Closing the far end of a linear stage's rail, this part carries a 26 mm bearing, 8 mm wide, that must be free to slide as the screw warms; the screw's end stands 11 mm out of the rail. From the bed and the middle, the bearing's axis is 32 mm up, the rail's M5 threads, 12 mm deep, are at ±37.5 mm, 6 and 24 mm up, and two 4 mm dowels stand 5 mm out at ±37.5 mm, 15 mm up. A grease nipple on the carriage faces it at −17.25 mm, 40 mm up, and must be reached from outside, two rubber stops, 21 mm up, can push on it with 1 kN in all, and 5,000 a year are needed within 100 mm of width and 75 mm of height.

A flat plate is enough, because the bearing carries no thrust and an overrun of 1 kN puts only about 420 N on each upper screw. It is milled from 6061-T6. The bearing bore, the dowel holes and the rail face are cut in one set-up, since they place the screw's end.

The 12 mm thickness covers the shaft's 11 mm. The 26 mm bore runs straight through and is finished to H7, 0 to 0.021 mm over size, so nothing stops the bearing from sliding. Notches from the back leave 6 mm under the screw heads. An M5 x 16 then has 10 mm of thread in the rail, and its head ends 1 mm below the back.

An 8 mm hole in line with the nipple lets the grease gun through and leaves 2 mm of metal beside the bearing bore. The underside stays 1 mm off the bed, so that only the rail bears on it. Two M3 holes on top take an optional cover.

CAD program (FreeCAD, mm):

```python
"""Tail plate. The face that meets the rail is y = 0."""

import math
import FreeCAD as App
import Part
from FreeCAD import Vector

AXIS_Z = 32  # the screw's axis
EDGE, BREAK = 0.5, 0.3  # chamfers and lead-ins, and broken edges
PITCH = {2.5: 0.45, 3: 0.5, 4: 0.7, 5: 0.8, 6: 1}
CLEARANCE = {3: 3.4, 4: 4.5, 5: 5.5, 6: 6.6}
TAP_RUNOUT = 3  # pitches of drilled hole under a blind thread
DRILL_POINT = 118
END_M = 5
END_X = 37.5
END_Z = (6, 24)
DOWEL_Z = 15
DOWEL_SLIP = (4.02, 5.5, 3.8)  # diameter, depth, and the drill that goes before; reamed in one set-up with the bearing bore
DOWEL_RUNOUT = 1  # of drilled hole under the fit
ROW_X = 30.25
TURN_R = 6.5
PORT_Z = 40
TAIL_BEARING = (10, 26, 8)
HOUSING_W = 85
END_BOTTOM = 1
LEDGE_Z = 60
LID_M, LID_DEEP, LID_PITCH, LID_Y = 3, 6, 74, 6  # holes for an optional cover
TAIL_T = 12
TAIL_SEAT_T = 6
NOTCH_W = 10
GUN_HOLE_D = 8
RETURN_X = ROW_X - 2 * TURN_R  # the grease nipple's distance from the middle
SIDES = (-1, 1)
END_HOLES = [(s * END_X, z) for s in SIDES for z in END_Z]
DOWEL_HOLES = [(s * END_X, DOWEL_Z) for s in SIDES]
PORT = (-RETURN_X, PORT_Z)
X, Y, Z = Vector(1, 0, 0), Vector(0, 1, 0), Vector(0, 0, 1)


def turned(*profile):
    """A solid about z from its half section (radius, z)."""
    points = [Vector(r, 0, z) for r, z in profile]
    return Part.Face(Part.makePolygon(points + points[:1])).revolve(Vector(), Z, 360)


def point_length(d):
    return d / 2 / math.tan(math.radians(DRILL_POINT / 2))


def tapped_hole(m, deep):
    """A blind tapped hole below z = 0, with its countersink and drill point."""
    core, drilled, sink = m - PITCH[m], deep + TAP_RUNOUT * PITCH[m], PITCH[m] / 2
    return turned((0, 0), (m / 2 + sink, 0), (m / 2, -sink), (m / 2, -deep), (core / 2, -deep), (core / 2, -drilled), (0, -drilled - point_length(core)))


def dowel_hole(d, deep, drill):
    """A fitting hole below z = 0, with its lead-in and the drilled run-out under it."""
    drilled = deep + DOWEL_RUNOUT
    return turned((0, 0), (d / 2 + BREAK, 0), (d / 2, -BREAK), (d / 2, -deep), (drill / 2, -deep), (drill / 2, -drilled), (0, -drilled - point_length(drill)))


def through_hole(d, x, z):
    """A hole along y through the plate."""
    return Part.makeCylinder(d / 2, TAIL_T, Vector(x, 0, z), Y)


def upper_notch(s):
    """A round-ended notch, open to the side s."""
    r, y, z = NOTCH_W / 2, TAIL_SEAT_T, END_Z[1]
    inner, outer = s * END_X, s * (END_X + NOTCH_W)
    a, b = Vector(outer, y, z + r), Vector(inner, y, z + r)
    c, d = Vector(inner, y, z - r), Vector(outer, y, z - r)
    outline = [
        Part.LineSegment(a, b),
        Part.Arc(b, Vector(inner - s * r, y, z), c),
        Part.LineSegment(c, d),
        Part.LineSegment(d, a),
    ]
    return Part.Face(Part.Wire([g.toShape() for g in outline])).extrude(Y * TAIL_T)


def lower_notch(s):
    """A notch with a rounded corner, open to the side s and the bottom."""
    size = 3 * NOTCH_W
    corner = Vector(s * (END_X + NOTCH_W) - size / 2, TAIL_SEAT_T, END_Z[0] - NOTCH_W - size / 2)
    block = Part.makeBox(size, TAIL_T, size, corner)
    middle = TAIL_SEAT_T + TAIL_T / 2
    return block.makeFillet(NOTCH_W / 2, [e for e in block.Edges if abs(e.CenterOfMass.y - middle) < 0.01])


plate = Part.makeBox(HOUSING_W, TAIL_T, LEDGE_Z - END_BOTTOM, Vector(-HOUSING_W / 2, 0, END_BOTTOM))
plate = plate.cut(through_hole(TAIL_BEARING[1], 0, AXIS_Z))
plate = plate.makeChamfer(EDGE, [e for e in plate.Edges if abs(e.CenterOfMass.y - TAIL_T / 2) > TAIL_T / 2 - 0.01])

cutters = []
for s in SIDES:  # notches for the screws' heads
    cutters += [upper_notch(s), lower_notch(s)]
cutters += [through_hole(CLEARANCE[END_M], x, z) for x, z in END_HOLES]
cutters.append(through_hole(GUN_HOLE_D, *PORT))  # the grease gun reaches the nipple through it
for x, z in DOWEL_HOLES:
    cutters.append(dowel_hole(*DOWEL_SLIP).rotated(Vector(), X, 90).translated(Vector(x, 0, z)))
for s in SIDES:
    cutters.append(tapped_hole(LID_M, LID_DEEP).translated(Vector(s * LID_PITCH / 2, LID_Y, LEDGE_Z)))
for cutter in cutters:
    plate = plate.cut(cutter)

result = plate.removeSplitter()
Part.show(result)
```
